Between an air piston and its rod we need a plate that keeps a 16 x 11 mm ring magnet on the piston's hub. Datum is the hub's top, a land 10.1 mm in outside diameter. From it a 7.9 mm spigot rises 5 mm through the plate into the rod, whose seat is 3.2 mm deep and must not bottom on the spigot. The rod's end is 10.4 mm across.

A screw clamps hub, plate and rod with about 2,500 N. On the rod side a soft stop ring, 16 mm outside, rests on the plate and passes it 220 N at a mean diameter of 13.5 mm when the stroke ends. Switches outside the cylinder must still sense the magnet. The bore is 20 mm. Quantity: 50,000 a year.

It is a flat ring, so it is stamped from sheet and tumbled to take off the burr. The sheet is stainless 304: an ordinary steel plate would draw in the magnet's field, and this one hardly does.

Thickness follows from the spigot. With 5 mm of spigot and 3.2 mm of seat, anything under 1.8 mm lets the spigot bottom and the clamp go slack. I take 2 mm, which leaves 0.2 mm.

The outside is 16 mm, which covers the magnet and backs the whole stop ring. The stop load of 220 N acts about 1.7 mm outside the hub's land and bends the ring to some 18 MPa. The 8.3 mm bore clears the spigot by 0.2 mm a side and still leaves 26 mm² bearing on the hub.

The part in build123d (millimetres):

```python
"""Magnet plate."""

from build123d import *

MAGNET_D = 16
MAGNET_PLATE_T = 2
MAGNET_PLATE_BORE = 8.3
outside = MAGNET_D
inside = MAGNET_PLATE_BORE
thick = MAGNET_PLATE_T

with BuildPart() as ring:
    with BuildSketch():
        Circle(outside / 2)
        Circle(inside / 2, mode=Mode.SUBTRACT)
    extrude(amount=thick)

result = ring.part
```
